- Forty-eight a year, four to a vehicle. Each holds the upright steering pin of one wheel in a chassis of welded steel plate.
- Heights are from the dock floor. The housing passes through 200.2 mm holes in the deck (855 to 875) and in a beam's top plate (1,015 to 1,030).
- Lower bearing: taper roller 110 x 170 x 38, from 814 to 852, its outer ring's back upward. Below it sits a 140 x 170 x 12 shaft seal, from 801.
- Upper bearing: 100 x 150 x 32, from 1,028 to 1,060, its outer ring's back downward. A 17 mm thick shaft nut stands on it; the pin ends at 1,080.
- A 200 mm cap closes the top with four M8 screws on a 175 circle.
- Load: 123 kN upward, with 37 kN sideways at the floor.
- Spray and salt outside, grease inside.

The housing must weld well and hold two bearing rings against shoulders. S355 hollow bar does both. It is turned to 200 across and 290 long, with one seat from each end.

The side load works 833 below the lower bearing, and the bearings stand 211 apart. The upper one therefore takes 37 x 833 / 211 = 146 kN, and the lower one 183. Below, 15 mm of wall remains round the 170 seat; above, 25 round the 150 seat.

Between the seats the bore is 152 up to 1,000, and 136 above that. This leaves a shoulder 9 wide over the lower ring, which carries the wheel's upward thrust, and one 7 wide under the upper ring, which holds the hanging leg and the thrust that side load raises in a taper bearing. Both seats are 0.04 under the rings' size, so the rings can't creep. The lower seat runs on to the mouth and takes the seal too. Its mouth is chamfered to lead ring and seal in. The thick upper wall has room for the cap's M8 threads.

A plain 136 bore would reach too far in over the lower ring: the ring's back ends at about 146 across, so 5 mm of steel would stand over the rollers' cage, which might rub there, and no drift could reach the ring to drive it out. At 152, 3 mm of the ring's back lie bare for the drift. The wheel's 123 kN press the 9 mm of shoulder with under 40 MPa.

The deck is welded on 3 mm above the lower seat, and that can draw it by a tenth or more, where the fit is 0.04. So both seats are turned 2 under size across, with their shoulders 1 proud. Once the chassis is welded, they are bored in line and their mouths chamfered. The model shows them finished.

The part in CadQuery (millimetres):

```python
"""Kingpin housing."""

import cadquery as cq

KINGPIN_D = 100
KINGPIN_BEARING, LOWER_BEARING = (KINGPIN_D, 150, 32), (110, 170, 38)  # 32020 and 32022
LOWER_BEARING_Z, UPPER_BEARING_Z = 814, 1060
HOUSING_D = 200
HOUSING_Z = 800
HOUSING_TOP = 1090
CAP_PCD = 175
KINGPIN_GRIP = 0.04


def turned(*profile):
    """Revolves a profile of (diameter, z) corners about z."""
    return cq.Workplane("XZ").polyline([(d / 2, z) for d, z in profile]).close().revolve(360, (0, 0, 0), (0, 1, 0))


# The seats are drawn as bored after welding; until then they are 2 under size across, and their shoulders 1 proud
seat, width = KINGPIN_BEARING[1] - KINGPIN_GRIP, KINGPIN_BEARING[2]
lower, shoulder = LOWER_BEARING[1] - KINGPIN_GRIP, LOWER_BEARING_Z + LOWER_BEARING[2]
chamber, chamber_top = 152, 1000  # clears the lower bearing's cage, and bares its outer ring's back to a drift
housing = (
    turned((lower + 2, HOUSING_Z), (HOUSING_D - 4, HOUSING_Z), (HOUSING_D, HOUSING_Z + 2), (HOUSING_D, HOUSING_TOP - 2), (HOUSING_D - 4, HOUSING_TOP), (seat + 2, HOUSING_TOP),
           (seat, HOUSING_TOP - 1), (seat, UPPER_BEARING_Z - width), (136, UPPER_BEARING_Z - width), (136, chamber_top), (chamber, chamber_top), (chamber, shoulder),
           (lower, shoulder), (lower, HOUSING_Z + 1))
    .faces(">Z").workplane(origin=(0, 0, HOUSING_TOP))
    .polarArray(CAP_PCD / 2, 0, 360, 4).hole(8, 16)
    .faces(">Z").workplane(origin=(0, 0, HOUSING_TOP))
    .polarArray(CAP_PCD / 2, 0, 360, 4).hole(6.8, 21)
)

result = housing
```
